Where a robot's harness leaves the column it must be held fast, so that the twist of the joint below (170° each way) doesn't travel further. Four lines lie side by side in this order: earth wire 3 mm, air tube 6 mm, signal cable 8 mm, power cable 10 mm. They are gripped from below and above by a pair of these pieces. The pair stands on a flat cast floor with two M3 threads, 40 mm apart and 7 mm deep; take the point midway between them as datum. A lid lies 29 mm above the floor, and screw heads must clear it. The air tube must not be pinched shut. The place is closed, with some grease, at up to 40 °C. 400 pieces a year, two in each robot.

Each line gets its own way, 0.4 mm smaller than the line, so a thick cable can't keep the jaws off a thin one. The half-round ways squeeze the air tube only from 6 to 5.6 mm.

They sit at -14.5, -8, 0.5 and 11 mm from the middle, with walls of about 2 mm between them. The layout isn't symmetrical, but a jaw turned over about its long axis still matches, so one shape serves below and above.

The jaw is cut from 10 mm acetal sheet, which is kind to cable sheaths, and two 3.4 mm holes are drilled through it. It is 50 mm long and 12 mm high. A closed pair is 24 mm high, and 27 mm with M3 cap heads, 2 mm under the lid. The two outer end edges have 1.5 mm radii.

The part in build123d (millimetres):

```python
"""Turret clamp, drawn as the upper jaw. The origin lies midway between the screws on the face where the jaws meet, 12 mm above the datum on the floor; the lower jaw is the same piece turned over about x."""

import math
from collections import namedtuple
from build123d import *

PX = (1, 0, 0)
PY = (0, 1, 0)
PZ = (0, 0, 1)
NZ = (0, 0, -1)
CLEARANCE = {3: 3.4, 4: 4.5, 5: 5.5, 6: 6.6, 8: 9, 10: 11}
Run = namedtuple("Run", "d grommet bore clamp guide")  # a line of the main harness, and where it lies in the base grommet, the J1 tube, the turret clamp and the J2 guide
POWER_RUN, SIGNAL_RUN, AIR_RUN = TRUNKS = Run(10, (6, -1), (6, -6.5), 11, 5.5), Run(8, (-4, -7), (-3, -2), 0.5, -5.5), Run(6, (-8, 4), (-9, 3), -8, -14.5)
EARTH_RUN, GRIP = Run(3, (0, 10), (-12, -4), -14.5, None), 0.4  # each line has its own way in a clamp, this much smaller than itself
TURRET_CLAMP = (46.5, 40, 12)


def level(z):
    return Plane.XY.offset(z)


def side(y):
    """The plane at y, with u along x and v along z."""
    return Plane.XZ.offset(-y)


def frame(origin, axis, x_dir=None):
    return Plane(origin, x_dir or (PY if abs(axis[0]) > 0.9 else PX), axis).location


def half_section(profile):
    """The sketch of a profile of (diameter, z)."""
    return Face(Wire.make_polygon([(d / 2, 0, z) for d, z in profile]))


def turned(profile, at=Location()):
    return Solid.revolve(half_section(profile), 360, Axis.Z).moved(at)


def grid(wide, high, centre=(0, 0)):
    return [(centre[0] + s * wide / 2, centre[1] + t * high / 2) for s, t in ((1, 1), (-1, 1), (-1, -1), (1, -1))]


def on(plane, points):
    return [plane.from_local_coords(p) for p in points]


Holes = namedtuple("Holes", "kind points out steps pitch cone", defaults=(0, 0))
TIP = math.tan(math.radians(20))  # point of a 140 degree drill


def drilled(points, out, d, thick, sink=None, cone=0):
    return Holes("drilled", points, out, [sink, (d, thick)] if sink else [(d, thick)], 0, cone)


def cutters(*tables):
    """The solids that these holes take away."""
    solids = []
    for holes in (h for table in tables for h in (table.values() if isinstance(table, dict) else [table])):
        first = holes.steps[0][0]
        mouth = first + 2 * holes.cone if holes.kind == "bored" else holes.cone
        profile, top = ([(0, 0.1), (mouth + 0.2, 0.1)], (mouth - first) / 2) if mouth else ([(0, 0.1)], -0.1)
        for d, deep in holes.steps:
            profile, top = profile + [(d, -top), (d, -deep)], deep
        profile.append((0, -deep - (d / 2 * TIP if holes.kind in ("tapped", "reamed") else 0)))
        solids += [turned(profile, frame(p, holes.out)) for p in holes.points]
    return solids


def drill(part, *tables):
    """Cuts holes set by set, as the steps of some lie in others."""
    for holes in (h for table in tables for h in table.values()):
        part = part.cut(*cutters(holes))
    return part


def clear(points, z, m, thick, out=PZ, sink=None):
    """Clearance holes for screws of size m, from the face at z."""
    return drilled(on(level(z), points), out, CLEARANCE[m], thick, sink)


def across_pair(centre, pitch, upright=False):
    return grid(0, pitch, centre)[1:3] if upright else grid(pitch, 0, centre)[:2]


CLAMP_WIDE = 10
TURRET_CLAMP_HOLES = {"screws": clear(across_pair((0, 0), TURRET_CLAMP[1]), 0, 3, TURRET_CLAMP[2], NZ)}


def turret_jaw():
    """Half of the turret clamp seen from its end, lying flat"""
    _, pitch, high = TURRET_CLAMP
    with BuildPart() as jaw:
        with BuildSketch():
            Rectangle(pitch + CLAMP_WIDE, high, align=(Align.CENTER, Align.MIN))
            fillet(vertices().group_by(Axis.Y)[-1], 1.5)
            for run in (*TRUNKS, EARTH_RUN):
                with Locations((run.clamp, 0)):
                    Circle((run.d - GRIP) / 2, mode=Mode.SUBTRACT)
        extrude(amount=CLAMP_WIDE)
    return jaw.part


with BuildPart() as clamp:
    add(side(CLAMP_WIDE / 2).location * turret_jaw())

result = drill(clamp.part, TURRET_CLAMP_HOLES)
```
